We need the front left corner post of a wheeled test cabinet, 1900 mm high and up to 400 kg. Heights are from the post's foot.

Cross members of 50 x 50 x 2 tube end on its right and rear faces at 0 to 50 and 1850 to 1900. A plate 50 square and 6 thick closes the top, flush at 1900, and carries a lifting eye. Two diagonal eyes may take the whole mass, so 200 kg each. The rear face also takes two bearer arms and four panel clips, the right face an earth stud.

The 25 kg door hangs at the front on three hinges, at 170, 950 and 1730, its centre 375 from their pins. Each leaf has two M5 holes, 12.5 above and below its middle and 12.5 from the post's right edge.

Indoor use, to 45 °C; 60 a year.

The post has to carry a crane lift and a door, and give flat faces to weld to. I use S235 square tube, 50 x 50 x 2 like its cross members, so the joints are plain butts with flush faces. It is sawn to 1900 - 6 = 1894 mm, which leaves room for the top plate.

Strength is ample. Beside a hinge hole about 360 mm² of steel is left, so a 200 kg lift gives 1960 / 360 = 5.4 MPa. The door pulls on its top hinge with about 25 x 9.81 x 375 / 1560 = 59 N, if the middle hinge does nothing.

The 2 mm wall would hold only 2 / 0.8 = 2.5 turns of an M5 thread, and nobody can reach inside the closed tube. So the front wall has six 7 mm holes for blind rivet nuts, in pairs 25 apart at the three hinge heights. Only that wall is drilled. The post is powder coated with the welded frame, its holes masked.

The model, in OpenSCAD:

```openscad
// Hinge post, centred on the origin: its foot is at z = -947, and its front faces -y.
// MID, POST_Z and DOOR_HINGES are heights from the ground, which lies BASE under the foot.

$fn = 96;
eps = 0.1;

function both(v) = [-v, v];
function row(count, pitch, middle = 0) =
    [for (k = [0 : count - 1]) middle + (k - (count - 1) / 2) * pitch];

RIVET_HOLE = 7;
WIDTH = 850;
HEIGHT = 1900;
BASE = 140;
TUBE = 50;
WALL = 2;
TUBE_R = 4;
MID = BASE + HEIGHT / 2;
POST_X = (WIDTH - TUBE) / 2;
OPEN_W = WIDTH - 2 * TUBE;
CAP_T = 6;
POST_L = HEIGHT - CAP_T;
POST_Z = MID - CAP_T / 2;
HINGE_HOLES = 25;
DOOR_HINGES = row(3, 780, MID);

function hinge_holes(axis_x, zs, side) =
    [for (z = zs, dz = both(HINGE_HOLES / 2)) [axis_x + side * HINGE_HOLES / 2, z + dz]];

POST_NUTS = hinge_holes(-OPEN_W / 2, DOOR_HINGES, -1);

// An extruded square with corners of radius r.
module slab(size, length, r) {
    linear_extrude(length, center = true)
        offset(r = r)
            square(size - 2 * r, center = true);
}

module tube(size, length) {
    difference() {
        slab(size, length, TUBE_R);
        slab(size - 2 * WALL, length + 2 * eps, TUBE_R - WALL);
    }
}

difference() {
    tube(TUBE, POST_L);
    for (p = POST_NUTS)
        translate([POST_X + p[0], 0, p[1] - POST_Z])
            rotate([90, 0, 0])
                cylinder(d = RIVET_HOLE, h = TUBE);
}
```
